This is the moving half of a drone arm's folding joint, 240 a year. The datum is the tube's axis at the butt face, with x out along the arm and z toward the latch. It carries a 45 mm tube, 42 mm inside, with a 4.1 mm cross hole at x 48, z 4. It turns 90° on a 12 mm pin at x 0, z −38, in two bushes 14 mm outside with 1 mm flanges, between fork cheeks 36.08 mm apart. The slot's floor, at z −26.5, must stop the folded arm. A 10 mm wide lever hooks a 6 x 24 mm pin at x 18, z 37; an M5 thumb screw locks it at x 8, z 38.5, and a 4 mm sensor at x 5 looks up at it. Leads 20 mm across pass through the middle. Thrust puts 200 N·m on the joint, in air up to 100 °C.

Sleeve, tongue and latch lugs meet in one small block under 200 N·m, so I mill it from 7075-T6, profiled from the side and then from both ends.

The sleeve is 53 mm outside and bored 45.35 mm, which leaves room for glue. Its section modulus of 6,780 mm³ gives 200,000 / 6,780 = 29.5 MPa away from the holes. The tube enters 60 mm and stops on a shoulder with a 36 mm opening for the leads. The cross-pin hole lies 4 mm off the axis, so the tube goes in only one way round.

The tongue is 34 mm wide; with two 1 mm flanges it fills 36 of the 36.08 mm slot. Its square heel stands 11.5 mm from the pin's axis, the same as the slot's floor, so it lands flat at 90°. The run-out above the tongue, 6.5 mm in radius, breaks into the bottom of the 36 mm opening and takes its 1 mm chamfer away there. Left alone, that makes a sharp edge about 6 mm in from the butt, just where the leads bend when the arm folds, so the edge has a 1 mm radius, milled with a ball-nosed cutter from the butt end.

Two lugs with a 10.4 mm slot between them hold the catch pin on both sides of the lever. The thumb screw's thread and the sensor's bore are in the same block, so their places relative to the pin don't depend on assembly.

CAD program (build123d, mm):

```python
"""Arm socket. The moving half. The square heel of its tongue meets the fork when the arm is folded."""

from math import hypot, radians, sin, tan
from build123d import *

X, Y, Z = Vector(1, 0, 0), Vector(0, 1, 0), Vector(0, 0, 1)
PRESS = 0.03
TUBE_D = 45
SLEEVE_D, SLEEVE_L, HEAD_L, SHOULDER, CABLE_BORE = 53, 70, 28, 10, 36
SLEEVE_R, SLEEVE_BORE = SLEEVE_D / 2, TUBE_D + 0.35  # room for the glue and for the tolerance of drawn tube
SLEEVE_LEAD_IN, CABLE_BREAK = 0.5, 1
PIN_Z = -38
KNUCKLE_R = 11
TONGUE_W = 34
CORNER_R = 4.2
BUSH_D = 14
DOWEL_AT = 48
DOWEL_D = 4
DOWEL_Z = 4  # off the axis, so that a tube is pinned only one way round
LUG_W, LUG_TOP, LUG_SLOT = 24, 45, 10.4
LATCH_Z = 37
LATCH_CATCH = 18
LATCH_PIN_D = 6
LEVER_BELLY = 32
LOCK_AT = (8, 38.5)
LOCK_SCREW = (5, 12, 20, 4)
SENSOR_X = 5
SENSOR_D = 4


def outline(points):
    """A face through (x, y) or (x, y, corner radius) points."""
    spots, runs = [Vector(p[0], p[1]) for p in points], []
    for k, (p, v) in enumerate(zip(points, spots)):
        if len(p) < 3:
            runs.append((v, None, v))
            continue
        a, b = (spots[k - 1] - v).normalized(), (spots[(k + 1) % len(spots)] - v).normalized()
        half = radians(a.get_angle(b)) / 2
        back = p[2] / tan(half)
        runs.append((v + a * back, v + (a + b).normalized() * (p[2] / sin(half) - p[2]), v + b * back))
    edges = []
    for (start, middle, end), following in zip(runs, runs[1:] + runs[:1]):
        if middle is not None:
            edges.append(Edge.make_three_point_arc(start, middle, end))
        if (following[0] - end).length > 1e-6:
            edges.append(Edge.make_line(end, following[0]))
    face = Face(Wire(edges))
    return face if face.normal_at().Z > 0 else -face


def prism(points, plane, start, end, mode=Mode.ADD):
    """Extrudes an outline on a plane from start to end along the plane's normal."""
    extrude(plane.offset(start) * outline(points), end - start, dir=plane.z_dir, mode=mode)


def rod(at, along, d, length, mode=Mode.ADD):
    add(Solid.make_cylinder(d / 2, length, Plane(at, z_dir=along)), mode=mode)


def hole(at, along, d, depth):
    rod(at, along, d, depth, Mode.SUBTRACT)


def lead_in(mouth, inward, d, size):
    add(Solid.make_cone(d / 2 + size, d / 2, size, Plane(mouth, z_dir=inward)), mode=Mode.SUBTRACT)


ALONG_Y = Plane.XZ  # sketches in (x, z); its normal is -y


def hinge_head(side, lower_w):
    """Sleeve and lugs of a fork (side -1) or a socket (side 1), before the knuckle is shaped."""
    with BuildSketch(Plane.YZ, mode=Mode.PRIVATE) as section:
        Circle(SLEEVE_R)
        Rectangle(LUG_W, LUG_TOP, align=(Align.CENTER, Align.MIN))
        Rectangle(lower_w, KNUCKLE_R - PIN_Z, align=(Align.CENTER, Align.MAX))
        fillet([v for v in section.vertices() if abs(hypot(v.X, v.Y) - SLEEVE_R) < 1e-4 and 10 < abs(v.Y)], CORNER_R)
    extrude(section.sketch, HEAD_L, dir=X * side)


def latch_lugs(side, pin_x):
    """Rounds and slots the lugs on top, and bores the sleeve."""
    for x0, x1 in ((0, side * 8), (side * HEAD_L, side * (HEAD_L - 8))):
        with BuildSketch(ALONG_Y, mode=Mode.PRIVATE) as corner:
            Polygon((x0, LUG_TOP), (x1, LUG_TOP), (x1, LUG_TOP - 8), (x0, LUG_TOP - 8), align=None)
            with Locations((x1, LUG_TOP - 8)):
                Circle(8, mode=Mode.SUBTRACT)
        extrude(corner.sketch, LUG_W, both=True, mode=Mode.SUBTRACT)
    half = LUG_SLOT / 2
    prism([(-half, 50), (-half, SLEEVE_R + 1, CORNER_R), (half, SLEEVE_R + 1, CORNER_R), (half, 50)], Plane.YZ, -HEAD_L, HEAD_L, Mode.SUBTRACT)
    hole((pin_x, -LUG_W / 2, LATCH_Z), Y, LATCH_PIN_D - PRESS, LUG_W)
    rod((0, 0, 0), X * side, SLEEVE_D, SLEEVE_L)
    hole((0, 0, 0), X * side, CABLE_BORE, SHOULDER)
    hole((side * SHOULDER, 0, 0), X * side, SLEEVE_BORE, SLEEVE_L)
    lead_in((side * SLEEVE_L, 0, 0), -X * side, SLEEVE_BORE, SLEEVE_LEAD_IN)
    hole((side * DOWEL_AT, -SLEEVE_R, DOWEL_Z), Y, DOWEL_D, SLEEVE_D)


heel, top, foot, notch = SLEEVE_R + PIN_Z, PIN_Z + KNUCKLE_R, PIN_Z - KNUCKLE_R, 6.5
with BuildPart() as socket:
    hinge_head(1, TONGUE_W)
    prism([(6, foot), (HEAD_L, foot), (HEAD_L, top - 3)], ALONG_Y, -SLEEVE_R, SLEEVE_R, Mode.SUBTRACT)
    prism([(0, top), (heel, top, -heel), (heel, foot), (0, foot)], ALONG_Y, -TONGUE_W / 2, TONGUE_W / 2)
    latch_lugs(1, LATCH_CATCH)
    hole((0, -SLEEVE_R, top + notch), Y, 2 * notch, SLEEVE_D)  # run-out of the knuckle
    lead_edge = [e for e in socket.edges() if all(abs(hypot(p.Y, p.Z) - CABLE_BORE / 2) < 1e-3 and abs(hypot(p.X, p.Z - top - notch) - notch) < 1e-3
                                                  for p in (e @ 0.2, e @ 0.7))]
    fillet(lead_edge, CABLE_BREAK)  # the run-out breaks into the opening here, and the leads bend over the edge
    lead_in((0, 0, 0), X, CABLE_BORE - 2, CABLE_BREAK + 1)  # breaks the rest of the opening's edge; the cone runs on into the bore
    hole((0, -SLEEVE_R, PIN_Z), Y, BUSH_D, SLEEVE_D)
    hole((LOCK_AT[0], -LUG_W / 2, LOCK_AT[1]), Y, LOCK_SCREW[0], LUG_W)
    hole((SENSOR_X, 0, 0), Z, SENSOR_D + 0.2, LEVER_BELLY)

result = socket.part
```
